- Shields the back and underside of a wire spool on a moving robot, and catches loose turns. Operators must see how much wire is left.
- Datum: the spool's axis on the steel arm's face; x forward, y down.
- The spool is up to 300 mm across and lies 16 to 119 mm from the face.
- The spindle's foot is 76 mm across and must stand directly on the steel.
- Fixing: three M4 threads in the arm on a 92 mm circle, one straight below the axis.
- Three M8 screws behind the guard, at x = 16 and y = 95, 119 and 143, are tightened with the guard in place. Their heads are 13 mm across.
- Operators grip the spool from the front and top.
- Load: its own weight and loose wire.
- Dust, 0 to 45 °C; 600 a year.

A clear cup, 326 mm across at the floor, 339 mm at the mouth and 120 mm deep, is too large to justify an injection mould at this volume. PETG sheet drawn over a simple raised tool does it, and PETG is tough enough for knocks.

The sheet starts at 5 mm and thins to about 2.9 mm in the floor and 2.85 in the wall. The wall leans out by 3° to leave the tool, and the floor's edge is rounded. Inside, a 300 mm spool has 11 mm of room or more all round.

The full wall stays over about 130°, centred below and slightly behind the axis. Elsewhere it is milled down to a 22 mm lip, so hands can reach the spool.

A 77 mm hole lets the spindle stand on steel, so no plastic creeps under the load. Three 14 mm holes pass the M8 heads and their driver.

The model, in FreeCAD:

```python
"""Spool guard. A clear cup behind and under the spool."""

import math
import FreeCAD as App
import Part
from FreeCAD import Vector

METRIC = {4: 4.5}  # clearance
SPOOL_X = -34
SPOOL_Z = 430
GUARD_D = 326
GUARD_DEEP = 120
GUARD_LIP = 22
GUARD_THICK = 2.9
GUARD_WALL = 2.7
GUARD_DRAFT = 3
SPINDLE_FOOT = 76
GUARD_SCREWS = [Vector(92 / 2 * math.cos(math.radians(angle)), 92 / 2 * math.sin(math.radians(angle)), 0) for angle in (90, 210, 330)]
GUARD_WAYS, GUARD_WAY = [Vector(-18 - SPOOL_X, SPOOL_Z - z, 0) for z in (287, 311, 335)], 14  # for the driver of the bracket's screws
GUARD_OPEN, GUARD_CUT = -62, -72  # the side on which the wall is cut down to a lip, so that a spool can be gripped


def guard_cup(inset, floor, high=GUARD_DEEP):
    radius = GUARD_D / 2 - inset
    deep = high - floor
    cup = Part.makeCone(radius, radius + deep * math.tan(math.radians(GUARD_DRAFT)), deep, Vector(0, 0, floor))
    return cup.makeFillet(14 - inset, [e for e in cup.Edges if abs(e.CenterOfMass.z - floor) < 0.001])


opening = Part.makeBox(200 - GUARD_CUT, 400, GUARD_DEEP - GUARD_LIP, Vector(GUARD_CUT, -200, GUARD_LIP))
opening = opening.rotated(Vector(0, 0, 0), Vector(0, 0, 1), GUARD_OPEN)

guard = guard_cup(0, 0)
guard = guard.cut(guard_cup(GUARD_WALL, GUARD_THICK))
guard = guard.cut(opening)
guard = guard.cut(Part.makeCylinder((SPINDLE_FOOT + 1) / 2, GUARD_THICK))  # the spindle stands on the steel arm, so that no plastic creeps under it
for p in GUARD_SCREWS:
    guard = guard.cut(Part.makeCylinder(METRIC[4] / 2, GUARD_THICK, p))
for p in GUARD_WAYS:
    guard = guard.cut(Part.makeCylinder(GUARD_WAY / 2, GUARD_THICK + 1, p))

result = guard
Part.show(result)
```
